Design the foot of a linear actuator, where it hinges on a level pin. The pin's axis is the datum.

Between its supports the pin carries an eye, 16 mm wide over its bush flanges and 8 mm in radius. The hard pin is stepped: 8.02 mm at the entry side, 7.98 mm through the eye, 7.02 mm at the far side. Its head and clip span 32 mm. The fits at both ends must be tight, so that it turns only in the eye.

The actuator's end face, 45 mm wide, lies 19 mm above the datum. It has a centring recess 20 mm across and 1.8 mm deep, and takes four M4 screws on a 36 mm square, inserted from below.

The actuator leans up to 55° from upright over a housing whose top is 14 mm below the datum. It pushes and pulls with up to 2,400 N. Yearly need: 360, for dry indoor use.

Two ears on a square plate do the job, milled from 6061-T6. The gap is 16.1 mm, which leaves the eye 0.1 mm, and each ear is 7.95 mm thick to make up the pin's 32 mm. The holes are 8 and 7 mm, so each end of the pin is 0.02 mm tight and the thin end passes the eye untouched.

Each ear takes 1,200 N. Beside the 8 mm hole a 16 mm ear keeps 8 × 7.95 = 64 mm², so the load's stress is 19 MPa. The press fit adds far more. It is worst round the 7 mm hole, where 0.02 mm of interference presses with 97 MPa and stretches the edge with 97 × (16² + 7²) / (16² − 7²) = 143 MPa. With the load's 17 MPa there, the equivalent stress is about 225 MPa. 6061-T6 yields at 240 MPa, so aluminium holds, but only in this temper and with little to spare.

The plate starts 12 mm above the pin, 4 mm clear of the eye, and is 7 mm thick. At 43 mm square it just backs the screws' 4 mm heads. At full lean these reach 21.5 × sin 55° − 8 × cos 55° = 13.0 mm below the pin, inside the 14 mm available. A 1.5 mm pilot centres it in the actuator's recess.

The model, in build123d:

```python
"""Clevis."""

from build123d import *

LEAD_IN = 0.5
SLIP = 0.04  # clearance of pilots and running fits, taken off the shaft
CLEAR = {3: 3.4, 4: 4.3, 5: 5.5}
PIN_D = 8  # hard and ground; pressed into both ears, so that it turns only in the eye's lined bushes
PIN_TIP_D = 7  # in the far ear: it passes the bushes untouched
EYE_D = 16
EYE_W = 14
BUSH_FLANGE_H = 1
CLEVIS_GAP = EYE_W + 2 * BUSH_FLANGE_H + 0.1
CLEVIS_SPAN = 32
CLEVIS_W = 43
CLEVIS_Z = 12  # from the pin to the clevis's plate
CLEVIS_H = 7
CLEVIS_PILOT_D = 20
CLEVIS_PILOT_H = 1.5
SIDE = 45
CORNER = 2
TIE_PITCH = 36
SCREW = 4  # M4
COVER_Z = CLEVIS_Z + CLEVIS_H
LOW = (Align.CENTER, Align.CENTER, Align.MIN)
HIGH = (Align.CENTER, Align.CENTER, Align.MAX)
TIES = [(x * TIE_PITCH / 2, y * TIE_PITCH / 2) for x, y in ((1, 1), (-1, 1), (-1, -1), (1, -1))]


def recess(diameter, depth, lead_in=LEAD_IN):
    """A round seat with its lead-in."""
    Hole(diameter / 2, depth)
    Cone(diameter / 2, diameter / 2 + lead_in, lead_in, align=HIGH, mode=Mode.SUBTRACT)


def square_outline(side=SIDE):
    with BuildSketch() as sketch:
        Rectangle(side, side)
        chamfer(sketch.vertices(), CORNER)
    return sketch.sketch


def ear_outline(width, length):
    """A round end about the origin, and straight flanks that run along +y."""
    with BuildSketch() as sketch:
        Circle(width / 2)
        Rectangle(width, length, align=(Align.CENTER, Align.MIN))
    return sketch.sketch


with BuildPart() as clevis:
    extrude(Plane.YZ * ear_outline(EYE_D, CLEVIS_Z), CLEVIS_SPAN / 2, both=True)
    Box(CLEVIS_GAP, 2 * EYE_D, 2 * CLEVIS_Z, mode=Mode.SUBTRACT)
    with Locations(Plane.YZ.offset(CLEVIS_SPAN / 2)):
        recess(PIN_D, CLEVIS_SPAN / 2)
        Hole(PIN_TIP_D / 2, CLEVIS_SPAN)
    extrude(Pos(0, 0, CLEVIS_Z) * square_outline(CLEVIS_W), CLEVIS_H)
    with Locations((0, 0, COVER_Z)):
        Cylinder((CLEVIS_PILOT_D - SLIP) / 2, CLEVIS_PILOT_H, align=LOW)
    chamfer(clevis.edges().sort_by(Axis.Z)[-1], LEAD_IN)
    with Locations(*TIES):
        Hole(CLEAR[SCREW] / 2)

result = clevis.part
```
